A robot joint that overruns is stopped by a thin-walled mild steel cup, which folds along its axis at about 73 kN and is then renewed. The cup is 50 mm across outside with a bore of 45.5, and its open end faces a heat-treated round pin, 54 mm across, that arrives square to the cup's axis. An M8 screw in the cup's floor holds it to its casting, and is reached only through the open end. Something has to close that end, spread the pin's line of contact evenly over the cup's wall, and stay in place in any position of the arm. Demand is 800 a year, plus spares.

The pin touches along a line, while the cup's wall is a ring only 2.25 mm thick. Without a stiff lid the pin would dent the rim at two places, and the cup would fold crookedly.

The cap is a disc 50 mm across and 6 thick, flush with the cup outside, on a plug that goes 4 mm into the bore. Together they put 10 mm of metal across the opening. I choose heat-treated 42CrMo4, since the lid should hold its shape while the mild steel folds; its bending under the line load is to be tested.

The plug is 45.57 mm across, 0.07 over the bore, so it presses in and needs no screw. It goes in last, once the cup is screwed down. To renew a folded cup, its wall is cut through under the cap, which lays the cup's screw open; a new cap goes in with the new cup. All of it is turned from bar, with its edges broken by 0.5 mm, and painted except on the plug, where a coat would spoil the fit.

The part in build123d (millimetres):

```python
"""Crush cap."""

import math
from typing import NamedTuple
from build123d import *

class Turned(NamedTuple):
    """A round piece along z: corners (diameter, z[, radius]) outside and inside, and the chamfer of its square edges."""
    outer: list
    inner: list = ()
    edge: float = 0.5


def steps(z, *lands):
    """Corners of a stepped diameter that starts at z; each land is (diameter, z at its end)."""
    ends = [z, *(end for _, end in lands)]
    return [corner for (d, end), start in zip(lands, ends) for corner in ((d, start), (d, end))]


X = Vector(1, 0, 0)
CRUSH_D = 50
CRUSH_BORE = 45.5
CRUSH_CAP_T = 6
CRUSH_CAP = Turned(steps(-4, (CRUSH_BORE + 0.07, 0), (CRUSH_D, CRUSH_CAP_T)))


def traced(corners, closed=True):
    """Lines and arcs through corners (x, y[, radius])."""
    points, runs = [Vector(c[0], c[1]) for c in corners], []
    for k, corner in enumerate(corners):
        here = points[k]
        if len(corner) < 3:
            runs.append([here])
            continue
        back, on = (points[k - 1] - here).normalized(), (points[(k + 1) % len(points)] - here).normalized()
        half = math.acos(back.dot(on)) / 2
        reach = corner[2] / math.tan(half)
        runs.append([here + back * reach, here + (back + on).normalized() * (corner[2] / math.sin(half) - corner[2]), here + on * reach])
    return linked(runs, closed)


def linked(runs, closed=True):
    """Edges through points and three-point arcs, with lines between them."""
    edges = []
    for k, run in enumerate(runs):
        if len(run) == 3:
            edges.append(Edge.make_three_point_arc(*run))
        after = runs[(k + 1) % len(runs)][0]
        if (closed or k + 1 < len(runs)) and (after - run[-1]).length > 1e-6:
            edges.append(Edge.make_line(run[-1], after))
    return edges


def upward(edges):
    face = Face(Wire(edges))
    return face if face.normal_at().Z > 0 else Face(Wire([edge.reversed() for edge in reversed(edges)]))


def outline(corners):
    return upward(traced(corners))


def chamfered(chain, edge, side):
    """A turned chain as (radius, z[, fillet]), with its square outside edges broken; side is 1 outside and -1 in a bore."""
    points = [Vector(d / 2, z) for d, z, *_ in chain]
    points = [points[0] - X * side * 99, *points, points[-1] - X * side * 99]
    corners = []
    for before, here, after, given in zip(points, points[1:], points[2:], chain):
        come, go = (here - before).normalized(), (after - here).normalized()
        if edge and here.X and len(given) < 3 and come.cross(go).Z * side > 0.9999:
            cut = min(edge, 0.45 * (here - before).length, 0.45 * (after - here).length)
            corners += [(p.X, p.Y) for p in (here - come * cut, here + go * cut)]
        else:
            corners.append((here.X, here.Y, *given[2:]))
    return corners


def half_section(piece, at=Location()):
    inner = chamfered(piece.inner, piece.edge, -1) if piece.inner else [(0, piece.outer[0][1]), (0, piece.outer[-1][1])]
    return at * (Plane.XZ * outline(chamfered(piece.outer, piece.edge, 1) + inner[::-1]))


with BuildPart() as cap:
    revolve(half_section(CRUSH_CAP), Axis.Z)

result = cap.part
```
